An air service unit with filter, valve and gauge hangs beside the connector box of an industrial robot, and needs a cover that also carries it. A 5 mm steel shelf, 70 mm wide, sticks out from the box to hold the cover. Beyond the shelf's end, the unit's body takes up 10 to 114 mm, and the gauge and the inlet coupling on its far end reach to 136 and 150 mm; it is 55 mm deep and 58 mm high, weighs about 1 kg, and its filter bowl hangs 58 mm lower. Its mounting face is upright and lies 6 mm outside the shelf's right-hand edge, looking out from the box. Seen from the shelf's end and top, an M20 air fitting passes through at 34 mm out and 37 mm down, and two M6 screws at 66 mm out, 27 and 55 mm down. Fitters must see the gauge and empty the bowl. Coolant drips from above. 300 a year.

Drips come from above, while hands and eyes come from below and from the end. The hood is therefore a bent roof with one deep wall, open below and at both ends.

It is a single blank of 3 mm DC01 sheet, 177 mm long, laser-cut with its three holes and given two bends. The roof is 88 mm wide, so it covers the 55 mm deep unit with room for fingers. It lies on the last 36 mm of the shelf and is welded there. It ends 141 mm beyond the shelf, which brings the gauge 5 mm under the roof. A hood of 155 mm would cover the unit's body but leave the gauge up to 17 mm out in the drips. Only the last 9 mm of the coupling stand out, where the hose goes on.

The wall hangs 118 mm down. The unit is screwed flat against it, and the M20 fitting passes through a 20.5 mm hole into the unit. A lip of 35 mm along the other edge stiffens the roof and sheds water, but leaves the unit in view.

The bends have an inner radius of 4 mm. The hood is painted after welding, since DC01 rusts.

CAD program (build123d, mm):

```python
"""Air hood. x runs outward from its end on the shelf, 36 mm behind the shelf's end; y from the wall's outside toward the lip; z = 0 is the roof's top, 3 mm above the shelf's top."""

import math
from typing import NamedTuple
from build123d import *

class Holes(NamedTuple):
    """Equal holes at spots of a face, whose normal points out of the metal."""
    face: Plane
    spots: list
    d: float
    depth: float
    pitch: float = 0  # tapped, if given
    through: bool = False
    sink: tuple = ()  # counterbore: diameter, depth, and how far above the face it begins
    reamed: bool = False
    pointed: bool = False  # it ends in the drill's cone


class Seat(NamedTuple):
    """A machined ring between two diameters, from over a face to a depth under it; a groove, if it begins under the face."""
    face: Plane
    d: float
    inner: float
    depth: float = 0
    over: float = 5
    fit: bool = False  # H7, with a lead-in
    spots: tuple = ((0, 0),)


class Flat(NamedTuple):
    """A face that is machined within an outline."""
    face: Plane
    outline: list
    over: float = 5


class Notch(NamedTuple):
    """A V of 90 degrees that runs along x of a face."""
    face: Plane
    length: float = 10
    depth: float = 2


X, Y, Z = Vector(1, 0, 0), Vector(0, 1, 0), Vector(0, 0, 1)


def face(origin, out, across=None):
    return Plane(origin, x_dir=across or (Y if abs(Vector(out).X) > 0.99 else X), z_dir=out)


CLEAR = {3: 3.2, 4: 4.5, 5: 5.5, 6: 6.6, 8: 9, 10: 11, 12: 13.5, 16: 17.5, 20: 22, 24: 25}  # ISO 273
LEAD_IN = 0.5


def clear(on, spots, thread, depth, sink=()):
    return Holes(on, spots, CLEAR[thread], depth, 0, True, sink)


PANEL_T = 3
BEND_R = 4
CONNECTORS = {"Power connector": (40, ("A1", "A2", "A3")), "Wrist power connector": (25, ("A4", "A5", "A6")), "Bulkhead connector": (20, ("48 V 1", "48 V 2")),
              "Bus connector": (16, ("bus",)), "Data connector": (12, ("data",)), "Air coupling": (20, ("air 1", "air 2"))}
HOOD_L = 177  # it ends 5 mm past the unit's gauge
HOOD_W = 88
HOOD_WALL = 118
HOOD_LIP = 35
HOOD_SECTION = [(HOOD_W, -HOOD_LIP), (HOOD_W, 0), (0, 0), (0, -HOOD_WALL)]
HOOD_FACE = face((0, 0, 0), -Y)
HOOD_PORT, HOOD_HOLES = Holes(HOOD_FACE, [(70, -40)], CONNECTORS["Air coupling"][0] + 0.5, PANEL_T, through=True), clear(HOOD_FACE, [(102, -30), (102, -58)], 6, PANEL_T)


def outline(corners, radius=0):
    """A sketch through corners, rounded by a radius."""
    turning = sum(a[0] * b[1] - a[1] * b[0] for a, b in zip(corners, [*corners[1:], corners[0]]))
    shape = Face(Wire.make_polygon(corners if turning > 0 else corners[::-1]))
    return shape.fillet_2d(radius, shape.vertices()) if radius else shape


def prism(on, sketch, height):
    return Solid.extrude(on * sketch, on.z_dir * height)


def spun(on, profile, radius=0):
    """A profile of (radius, height) revolved about a face's normal."""
    shape = outline(profile)
    if radius:
        shape = shape.fillet_2d(radius, [v for v in shape.vertices() if v.X > 0])
    return on * Solid.revolve(Plane.XZ * shape, 360, Axis.Z)


def rod(on, d, start, end, at=(0, 0)):
    return Solid.make_cylinder(d / 2, end - start, Plane(on.from_local_coords((*at, start)), on.x_dir, on.z_dir))


def sleeve(on, d, bore, start, end, at=(0, 0)):
    return rod(on, d, start, end, at).cut(rod(on, bore, start, end, at)) if bore else rod(on, d, start, end, at)


def tap_drill(holes):
    return round(holes.d - holes.pitch + 0.01, 1)


def drilled_depth(holes):
    return holes.depth + (0 if holes.through else 2 * holes.pitch)


def lead_in(seat):
    """The height of a seat's mouth over its face, and the width and depth of the chamfer there."""
    width = LEAD_IN * (2 if seat.depth > 12 else 1)
    return 0 if seat.depth else seat.over, width, width * math.sqrt(3)


def swept(cut):
    """What a seat, flat, notch or pattern of holes takes away."""
    if isinstance(cut, Flat):
        return [prism(cut.face, outline(cut.outline, 9), cut.over)]
    if isinstance(cut, Notch):
        mouth = Face(Wire([Edge.make_line((-cut.length / 2, 0), (cut.length / 2, 0))]).offset_2d(cut.depth + 1))
        return [cut.face * Solid.extrude_taper(face((0, 0, 1), -Z) * mouth, -Z * (cut.depth + 0.9), 45)]
    if isinstance(cut, Seat) and not cut.fit:
        return [sleeve(cut.face, cut.d, cut.inner, -cut.depth, cut.over, at) for at in cut.spots]
    if isinstance(cut, Seat):
        (mouth, width, depth), r = lead_in(cut), cut.d / 2
        top = [(r + 1.5 * width, mouth + depth / 2), (cut.inner / 2, mouth + depth / 2)]
        hole = spun(Plane.XY, [(cut.inner / 2, -cut.depth), (r, -cut.depth), (r, mouth - depth), *top])
    else:
        end = cut.depth + cut.through
        steps = [(cut.sink[0] / 2, cut.sink[2]), (cut.sink[0] / 2, -cut.sink[1]), (cut.d / 2, -cut.sink[1])] if cut.sink else [(cut.d / 2, 0.5)]
        steps.append((cut.d / 2, -end))
        if cut.pitch and not cut.through:
            steps += [(tap_drill(cut) / 2, -end), (tap_drill(cut) / 2, -drilled_depth(cut))]
        hole = spun(Plane.XY, [(0, steps[0][1]), *steps, (0, steps[-1][1] - 0.3 * cut.d * cut.pointed)])
    return [cut.face.location * Pos(at) * hole for at in cut.spots]


def machine(cuts):
    """Takes them off the part that is being built."""
    for cut in cuts:
        add(swept(cut), mode=Mode.SUBTRACT)


def folded(corners, thickness):
    """The section of a sheet whose outside runs anticlockwise through right-angled corners."""
    ways = [(Vector(b) - Vector(a)).normalized() for a, b in zip(corners, corners[1:])]
    inward = [Z.cross(way) * thickness for way in ways]
    inner = [Vector(c) + a + b for c, a, b in zip(corners, [Vector(), *inward], [*inward, Vector()])]
    shape = outline([*corners, *((p.X, p.Y) for p in inner[::-1])])
    for radius, points in ((BEND_R + thickness, corners[1:-1]), (BEND_R, inner[1:-1])):
        shape = shape.fillet_2d(radius, [v for v in shape.vertices() if any((Vector(v) - Vector(p)).length < 1e-3 for p in points)])
    return shape


with BuildPart() as hood:
    extrude(Plane.YZ * folded(HOOD_SECTION, PANEL_T), HOOD_L, X)
    machine([HOOD_PORT, HOOD_HOLES])

result = hood.part
```
